Customers bolt their tools to this part, the last link of a robot arm. Heights are from the tool face; the arm side is negative.

- Tool side: ISO 9409-1-31.5, with 40 h8 spigot, 20 H7 recess, and seven M5 and one 5 mm dowel hole on a 31.5 mm circle.
- Drive: output face at −13 mm, with a 26 mm bore and eight M3 threads on a 46.5 mm circle, the first at 22.5°.
- Housing round it: 68.8 mm bore, ending at −6 mm.
- Air: a fixed 4 mm pipe on the axis ends at −6 mm; the part turns on it ±350°, sealed by a 3.7 × 1.5 O-ring.
- A gauge plunger finds a notch in the rim at −10.5 mm.
- Load: 10 kg centred 150 mm out; 34 N m peak. 600 a year.

Tools get changed for years, so the threads decide the material. I turn the flange from heat-treated 42CrMo4, and the M5 holes run the full 13 mm.

A 67.6 mm disc fills the housing with 0.6 mm of gap all round and ends level with it. The 40 mm spigot stands 6 mm proud. Behind, a short 25.98 mm register centres the part in the drive's bore.

The M3 screws have to go in from the front, between spigot and rim. On their 46.5 mm circle the 6 mm counterbores just miss the spigot, by a quarter of a millimetre, and the heads sit 0.2 mm below the shoulder. 34 N m is 183 N a screw.

The recess is 4 mm deep, and the pipe stops 2 mm below its floor, so nothing stands in a tool's way. The flange turns round the pipe on a 4.1 mm hole, with a 6.5 mm groove for the O-ring.

The part in build123d (millimetres):

```python
"""Tool flange."""

import math
from collections import namedtuple
from build123d import *

HAND = 80
LEAD_IN = 0.5
PITCH = {3: 0.5, 4: 0.7, 5: 0.8, 6: 1, 8: 1.25, 10: 1.5, 12: 1.75, 16: 2}
CLEAR = {3: 3.4, 4: 4.5, 5: 5.5, 6: 6.6, 8: 9, 10: 11, 12: 13.5, 16: 17.5}
HEAD = {3: (5.5, 2.5), 4: (7, 3), 5: (8.5, 4), 6: (10, 5), 8: (13, 6), 10: (16, 8), 12: (18, 10), 16: (24, 14)}  # ISO 4762: head, key
A6_FACE = 67
PIPE_LAND = 4
Wave = namedtuple("Wave", "od pcd count screw front flange seat rear length output output_pcd output_count output_screw hub hub_pcd bore")
WAVES = {25: Wave(100, 92, 12, 4, 82, 8, 28, 62, 35, 75, 52, 12, 4, 34, 27.5, 21),
         20: Wave(78, 70.5, 12, 3, 63, 18, 24, 56, 31, 56, 48, 12, 4, 34, 27.5, 21),
         17: Wave(68, 61.5, 8, 3, 55, 8, 14, 52, 27, 53, 46.5, 8, 3, 30, 23.5, 17)}


def on_z(z, way=1, x=0):
    return Plane((x, 0, z), x_dir=(1, 0, 0), z_dir=(0, 0, way))


def polar(r, angle):
    return r * math.cos(math.radians(angle)), r * math.sin(math.radians(angle))


def radial(r, angle, z):
    """A plane that looks away from the z axis."""
    return Plane((*polar(r, angle), z), x_dir=(0, 0, 1), z_dir=(*polar(1, angle), 0))


def ring(pcd, count, start=0):
    return [polar(pcd / 2, start + 360 * k / count) for k in range(count)]


def outline(points, plane=Plane.XY):
    """A face through corners (u, v) or (u, v, radius)."""
    spots, stops, edges = [Vector(p[0], p[1]) for p in points], [], []
    for k, p in enumerate(points):
        at = spots[k]
        a, b = (spots[k - 1] - at).normalized(), (spots[(k + 1) % len(spots)] - at).normalized()
        r, half = p[2] if len(p) > 2 else 0, math.radians(a.get_angle(b)) / 2
        stops.append((at + a * (r / math.tan(half)), at + (a + b).normalized() * (r / math.sin(half) - r), at + b * (r / math.tan(half))) if r else (at,))
    for here, after in zip(stops, stops[1:] + stops[:1]):
        if len(here) == 3:
            edges.append(Edge.make_three_point_arc(*here))
        if (after[0] - here[-1]).length > 1e-6:
            edges.append(Edge.make_line(here[-1], after[0]))
    face = Face(Wire(edges))
    return plane * (face if face.normal_at().Z > 0 else -face)


def turned(profile, plane=Plane.XY):
    """A half section of (radius, height) corners, revolved about the plane's normal."""
    return plane * Solid.revolve(outline(profile, Plane.XZ), 360, Axis.Z)


def inset(points, by):
    """The outline, moved inward all round."""
    spots, moved = [Vector(p[0], p[1]) for p in points], []
    hand = math.copysign(1, sum(a.cross(b).Z for a, b in zip(spots, spots[1:] + spots[:1])))
    for k, p in enumerate(points):
        a, b = (spots[k] - spots[k - 1]).normalized(), (spots[(k + 1) % len(spots)] - spots[k]).normalized()
        at = spots[k] + Vector(0, 0, hand).cross(a + b) * (by / (1 + a.dot(b)))
        moved.append((at.X, at.Y, p[2] - by * math.copysign(1, hand * a.cross(b).Z) if len(p) > 2 and p[2] else 0))
    return moved


def prism(points, plane, height, draft=0):
    """An outline that rises from the plane, and narrows by the draft."""
    if not draft:
        return Solid.extrude(outline(points, plane), plane.z_dir * height)
    top = outline(inset(points, height * math.tan(math.radians(draft))), plane.offset(height))
    return Solid.make_loft([outline(points, plane).outer_wire(), top.outer_wire()], ruled=True)


def rod(d, plane, height, at=(0, 0), draft=0):
    """A round boss that rises from the plane, and narrows by the draft."""
    foot = Plane(plane.from_local_coords(at), x_dir=plane.x_dir, z_dir=plane.z_dir)
    return Solid.make_cone(d / 2, d / 2 - height * math.tan(math.radians(draft)), height, foot) if draft else Solid.make_cylinder(d / 2, height, foot)


Cut = namedtuple("Cut", "kind plane size depth at fine", defaults=[((0, 0),), 0])


def pitch_of(cut):
    return cut.fine or PITCH[cut.size]


def pilot_drill(cut):
    """Diameter and full depth of the hole under a thread or a reamed fit."""
    if cut.kind == "ream":
        return round(cut.size - 0.2, 1) if cut.size < 13 else round(cut.size) - 0.25, cut.depth + 1
    return cut.size - pitch_of(cut), cut.depth + (2 * pitch_of(cut) if cut.kind == "tap" else 0)


def cutter(cut):
    """The room that a feature takes out of a piece, at each of its places."""
    if isinstance(cut.size, list):
        tool = prism(cut.size, Plane.XY, cut.depth)
    elif cut.kind in ("face", "seat", "back"):
        tool = rod(cut.size, Plane.XY, cut.depth)
    elif cut.kind == "bore":
        r = cut.size / 2
        tool = turned([(0, 0.2), (r + LEAD_IN + 0.2, 0.2), (r, -LEAD_IN), (r, -cut.depth), (0, -cut.depth)])
    elif cut.kind in ("tap", "ream"):
        r, (core, deep) = cut.size / 2, pilot_drill(cut)
        tool = turned([(0, 0.2), (r, 0.2), (r, -cut.depth), (core / 2, -cut.depth), (core / 2, -deep), (0, -deep - 0.18 * core)])
    elif cut.kind == "blind":
        tool = turned([(0, 0.2), (cut.size / 2, 0.2), (cut.size / 2, -cut.depth), (0, -cut.depth - 0.3 * cut.size)])
    else:
        tool = rod(cut.size, on_z(-cut.depth), cut.depth + 0.2)
    return [cut.plane.location * Pos(*at) * tool for at in cut.at]


def cutters(cuts):
    return [solid for cut in cuts.values() for solid in cutter(cut)]


def sunk(name, plane, screw, seat, at, d=None, high=40):
    """Screw holes that come out on the plane, with the heads' seats at that height above it."""
    return {f"{name} seats": Cut("seat", plane.offset(seat), d or HEAD[screw][0] + 1, high, at), f"{name} holes": Cut("hole", plane.offset(seat), CLEAR[screw], seat + 0.5, at)}


def notch(plane, at=(0, 0)):
    """The cone that a zero gauge's plunger drops into."""
    return {"zero notch": Cut("blind", plane, 3, 0.5, [at])}


A6_OUTPUT_RING = ring(WAVES[17].output_pcd, 8, 22.5)
A6_GAUGE_X, TOOL_R = 69.5, 33.8
TOOL_RING, TOOL_BACK = ring(31.5, 8), A6_FACE - HAND
PIPE_GUIDE, PIPE_GROOVE = PIPE_LAND + 0.1, (6.5, -11, -9)  # the flange turns on the air pipe's tip, with an O-ring in this groove: diameter and levels
TOOL_FLANGE = [(PIPE_GUIDE / 2, TOOL_BACK - 1.5), (12.5, TOOL_BACK - 1.5), (12.99, TOOL_BACK - 1), (12.99, TOOL_BACK), (TOOL_R, TOOL_BACK), (TOOL_R, -6.5), (TOOL_R - 0.5, -6), (19.99, -6),
               (19.99, -0.5), (19.5, 0), (10.5, 0), (10, -0.5), (10, -4), (PIPE_GUIDE / 2, -4), (PIPE_GUIDE / 2, PIPE_GROOVE[2]), (PIPE_GROOVE[0] / 2, PIPE_GROOVE[2]),
               (PIPE_GROOVE[0] / 2, PIPE_GROOVE[1]), (PIPE_GUIDE / 2, PIPE_GROOVE[1])]
TOOL_FLANGE_CUTS = {"tool screws": Cut("tap through", on_z(0), 5, -TOOL_BACK, TOOL_RING[1:]), "dowel": Cut("ream", on_z(0), 5, 9, TOOL_RING[:1]),
                    **sunk("screw", on_z(TOOL_BACK), 3, 3.8, A6_OUTPUT_RING, 6, 4), **notch(radial(TOOL_R, 0, A6_GAUGE_X - HAND))}
profile = TOOL_FLANGE
cuts = TOOL_FLANGE_CUTS

with BuildPart() as piece:
    with BuildSketch(Plane.XZ):
        add(outline(profile))
    revolve(axis=Axis.Z)
    if cuts:
        add(cutters(cuts), mode=Mode.SUBTRACT)

result = piece.part
```
